- A long hollow rod between a robot's tool adapter and a sprung suction cup. It carries the vacuum part of the way.
- z = 0 is the adapter's end face, outward positive. The adapter has an M14×1 thread, 15.5 deep, and vacuum comes in at its bottom. A washer 2.5 thick and a nut 7 thick lock the rod on that face.
- The cup's plunger has a 9.94 mm rod that slides in the outer end with 8 mm of travel. Its inner end is at z = 166 when out and 158 when in. A 3 mm pin at z = 176 stops it.
- The plunger's spring, 13 outside and 11 inside, rests at z = 198.
- The plunger has no seal, so the vacuum must leave the rod before it, by an M3 hose barb.
- A 200 N sideways push acts at z = 231.
- 500 a year; light, since it rides on the wrist.

The push bends the rod most where it leaves the adapter: 200 N × 231 mm = 46 N m. The M14×1 root with a 6 mm bore has 195 mm³, so the stress is about 240 MPa. Ordinary 6061 would be close to yield; 7075-T6 has about twice that, at the same weight.

The rod is 14 mm across and 212 long. It sits 14 mm deep in the adapter, and 12 mm of thread stay outside for washer and nut.

In the outer end I ream a 10 mm guide, 42 deep, which leaves 2 mm of wall and a flat end for the spring. Below the guide an M8×1 thread takes a taper plug that shuts off the vacuum. The M3 port sits under that plug, at z = 138, with a small flat seat. A 2 mm vent at 156.5, just past the plunger's innermost point, lets air out and in again, so the spring can return it fully.

It is turned from bar, with a few cross holes.

The model, in OpenSCAD:

```openscad
// Stem. The adapter's end face is at z = 42 here, so every height is 42 more than in the text above.

$fn = 96;

eps = 0.01;
LEAD_IN = 0.5;  // chamfer of bores and spigots
DRILL_POINT = 140;

ADAPTER_LENGTH = 42;
STEM = 14;
STEM_BORE = 6;
STEM_ENDS = [ADAPTER_LENGTH - 14, 240];
STEM_CHAMFER = 0.8;

// the plunger slides in the stem's end
GUIDE = 10;
GUIDE_LENGTH = 42;
STROKE = 8;
STOP_PIN = 3;

// a taper plug, M8x1 and as long, shuts the guide off from the vacuum, so that the plunger needs no seal
GUIDE_PLUG = 8;
GUIDE_PLUG_Z = 196;
PLUG_PITCH = 1;
PLUG_DRILL = 7;

ROD_TOP = 208;
STOP_PIN_Z = 218;
VENT = 2;
VENT_Z = ROD_TOP - STROKE - 1.5;

PORT = 3;
PORT_DEPTH = 4;
PORT_SEAT = 6;
PORT_SEAT_DEPTH = 0.6;
PORT_Z = 180;


// A reamed or tapped blind hole down from z = 0, with the end of its pilot drill below.
module blind_hole(d, depth, drill, drilled) {
    point = drill / 2 / tan(DRILL_POINT / 2);
    rotate_extrude()
        polygon([
            [0, eps],
            [d / 2, eps],
            [d / 2, -depth],
            [drill / 2, -depth],
            [drill / 2, -drilled],
            [0, -drilled - point]
        ]);
}

module blank() {
    rotate_extrude()
        polygon([
            [0, STEM_ENDS[0]],
            [STEM / 2 - STEM_CHAMFER, STEM_ENDS[0]],
            [STEM / 2, STEM_ENDS[0] + STEM_CHAMFER],
            [STEM / 2, STEM_ENDS[1]],
            [0, STEM_ENDS[1]]
        ]);
}

module stem_bore() {
    translate([0, 0, STEM_ENDS[0] - eps])
        cylinder(d = STEM_BORE, h = STEM_ENDS[1] - STEM_ENDS[0] + 2 * eps);
}

module stem_guide() {
    translate([0, 0, STEM_ENDS[1]]) {
        blind_hole(GUIDE, GUIDE_LENGTH, GUIDE - 0.2, GUIDE_LENGTH + 1.5);
        translate([0, 0, -LEAD_IN - eps])
            cylinder(r1 = GUIDE / 2 - eps, r2 = GUIDE / 2 + LEAD_IN + eps, h = LEAD_IN + 2 * eps);
    }
}

module stem_plug_thread() {
    depth = STEM_ENDS[1] - GUIDE_PLUG_Z + GUIDE_PLUG + 2;
    translate([0, 0, STEM_ENDS[1]])
        blind_hole(GUIDE_PLUG, depth, PLUG_DRILL, depth + 2.5 * PLUG_PITCH);
}

module stem_pin_hole() {
    translate([0, 0, STOP_PIN_Z])
        rotate([0, 90, 0])
            cylinder(d = STOP_PIN, h = STEM + 2, center = true);
}

// lets the air behind the plunger out
module stem_vent() {
    translate([0, 0, VENT_Z])
        rotate([0, 90, 0])
            cylinder(d = VENT, h = STEM / 2 + 1);
}

module stem_port() {
    translate([0, PORT_SEAT_DEPTH - STEM / 2, PORT_Z])
        rotate([90, 0, 0]) {
            cylinder(d = PORT_SEAT, h = PORT_SEAT_DEPTH + 1);
            translate([0, 0, -PORT_DEPTH])
                cylinder(d = PORT, h = PORT_DEPTH + eps);
        }
}

difference() {
    blank();
    stem_bore();
    stem_guide();
    stem_plug_thread();
    stem_pin_hole();
    stem_vent();
    stem_port();
}
```
